This part carries the push and pull of a microrobot's actuator to the linkage that swings the wing. It also lines up the actuator's moving cap with the yoke glued to it.

Datum: the joint between cap and yoke.
- Behind it is the cap, 0.13 mm thick, with a slot 0.91 mm long and 0.16 mm wide overall. The actuator's soft body lies just beyond the cap, so nothing may project.
- In front is the yoke, also 0.13 mm thick, with a slot of 1.31 × 0.16 mm on the same line.
- The linkage's input link, 1.8 mm wide, lies flat alongside from 0.72 to 1.22 mm. Actuator length moves it by up to 0.1 mm either way. Its outer edge must stay uncovered, for a hinge begins there.
- Load: 0.9 N each way at 330 Hz, with 0.3 N mm of bending at the yoke, across the part's thickness.
- It must insulate the yoke from the linkage.
- Forty a year.

Bending at the yoke is the hard case. The blade is 1.15 mm wide and 0.13 mm thick, so 0.3 N mm gives 0.3/(1.15 × 0.13²/6) = 93 MPa, and the direct load adds 6. G10 laminate bears about 135 MPa in fatigue and insulates as well. It is laser-cut from sheet.

The blade runs 1.12 mm from the datum. That laps the input link by 0.4 mm and stops 0.1 mm short of its outer edge, so the longest and shortest actuators can both be glued without covering the hinge.

At the back a tenon, 0.75 mm wide and 0.13 mm long, fills the cap's slot and ends flush with its far face. The step up to 1.15 mm stops on the cap, which sets the depth. Chamfers of 0.05 mm lead the tenon and the step into their slots.

CAD program (CadQuery, mm):

```python
"""Main tongue. Pushes the main linkage; its tenon keys the yoke to the moving cap."""

import math

import cadquery as cq

CARBON = 0.16
GLASS = 0.13
BOND = 0.012  # the sheet adhesive or glue between two layers
LEAD_IN = 0.05
BACK_PLATE_X = 5.5
WINDOW_X = (BACK_PLATE_X + CARBON, 12.05)
ROLL_L = 5.0
CONTACT = 0.04
TONGUE_W = 1.15
KEY_W = 0.75  # the tenon that centres and clocks a cap
PRESTRETCH = 0.05  # at rest the bent flexures stretch the roll by so much; it is drawn at its free length
INSULATOR_X = WINDOW_X[0] + BOND
FIXED_CAP_X = INSULATOR_X + GLASS
ROLL_X = FIXED_CAP_X + GLASS + CONTACT
MOVING_CAP_X = ROLL_X + ROLL_L + CONTACT
YOKE_X = MOVING_CAP_X + GLASS
MAIN_GAPS = (1.5, 1.2, 0.3)
COUPLER_L = 0.35
LAP_PLAY = 0.1  # a tongue may lap its input link by so much more or less, which takes up the scatter of the roll's length
STROKE_X = 13.6
CRANK = 0.5
BIAS = 10  # the wing rests so far from mid-stroke, since the roll only lengthens


def stagger(gaps):
    """How far the drive flexure lies outward of the ground flexure. The coupler then leans with the crank, and the load doesn't gather the bend at one edge."""
    return (gaps[0] - gaps[1]) / 2


def coupler_span(gaps):
    """From flexure to flexure."""
    return gaps[1] / 2 + COUPLER_L + gaps[2] / 2


def drive_pivot(gaps, crank, angle):
    x, y, a = stagger(gaps), crank, math.radians(angle)
    return cq.Vector(x * math.cos(a) - y * math.sin(a), x * math.sin(a) + y * math.cos(a))


def input_edge(gaps, crank, angle):
    """The outer edge of the input link."""
    return drive_pivot(gaps, crank, angle).x - coupler_span(gaps) - gaps[2] / 2


MAIN_TONGUE_L = STROKE_X + input_edge(MAIN_GAPS, CRANK, BIAS) - LAP_PLAY - PRESTRETCH - YOKE_X


def blade(start, *steps):
    """A glass-fibre blade along x that widens in steps (length, width) from its point; each step that enters a slot has a lead-in."""
    piece = cq.Workplane("XY")
    for length, width in steps:
        step = cq.Workplane("XY", origin=(start, 0, 0)).box(length, width, GLASS, centered=(False, True, False))
        if width <= TONGUE_W:
            step = step.edges("|Z and <X").chamfer(LEAD_IN)
        piece = piece.union(step)
        start += length
    return piece


result = blade(-GLASS, (GLASS, KEY_W), (MAIN_TONGUE_L, TONGUE_W))
```
